Measure everything down from this part's top end, on the axis.

- It brings powder from the bottom of an upright extinguisher up to the valve.
- At the top it meets a nylon adapter: a stop at 0, a 14.4 mm bore down to 3 mm, an M16 x 1.5 inside thread from 3 to 20 mm, then a plain 16.2 mm sleeve down to 28 mm.
- The cylinder's bottom lies at 482.5 mm on the axis, and rises slowly away from it. The inlet must come close to it but never be closed by it.
- The way through must be well over 38 mm², the area of the jet.
- Pressure is equal inside and out. It stands in dry powder at -30 to +60 °C.
- 200,000 are needed a year.

With equal pressure on both sides the tube carries only its own weight and the pull of the flow. Extruded PVC, 16 mm outside with a 2 mm wall, is enough, and needs only sawing, turning and threading. The 12 mm bore gives 113 mm², nearly three times the jet.

The top 5 mm are turned down to 14 mm. They slip into the adapter's plain bore and start the thread straight. A 45 degree step leads to the full diameter, which takes the M16 x 1.5 thread; below that the plain tube sits in the sleeve.

The tube is 465 mm long on its axis. Its foot is cut at 30 degrees, so only one corner can ever touch the bottom and the inlet stays open. That corner hangs about 13 mm above the cylinder's bottom.

The model, in OpenSCAD:

```openscad
// Siphon tube.

$fn = 96;

NECK_TOP = 514;
HEAD_Z = 9.5;
SPRING_L = 34;
ADAPTER_WEB = 2.5;
TUBE_D = 16;
TUBE_WALL = 2;
TUBE_FOOT = 22;
TUBE_MITRE = 30;
TUBE_PILOT_D = 14;
TUBE_PILOT_L = 5;

SPRING_Z = HEAD_Z - SPRING_L;
TUBE_TOP = NECK_TOP + SPRING_Z - ADAPTER_WEB;

r = TUBE_D / 2;
bore = TUBE_D / 2 - TUBE_WALL;
pilot = TUBE_PILOT_D / 2;

module tube() {
    rotate_extrude()
        polygon([
            [bore, 0],
            [pilot, 0],
            [pilot, -TUBE_PILOT_L],
            [r, pilot - r - TUBE_PILOT_L],
            [r, -TUBE_TOP],
            [bore, -TUBE_TOP],
        ]);
}

// The mitred foot
foot_z = TUBE_FOOT - TUBE_TOP;
rise = TUBE_D * tan(TUBE_MITRE);

module mitre() {
    rotate([90, 0, 0])
        linear_extrude(height = 2 * TUBE_D, center = true)
            polygon([
                [-TUBE_D, foot_z - rise],
                [TUBE_D, foot_z + rise],
                [TUBE_D, -TUBE_TOP - TUBE_D],
                [-TUBE_D, -TUBE_TOP - TUBE_D],
            ]);
}

difference() {
    tube();
    mitre();
}
```
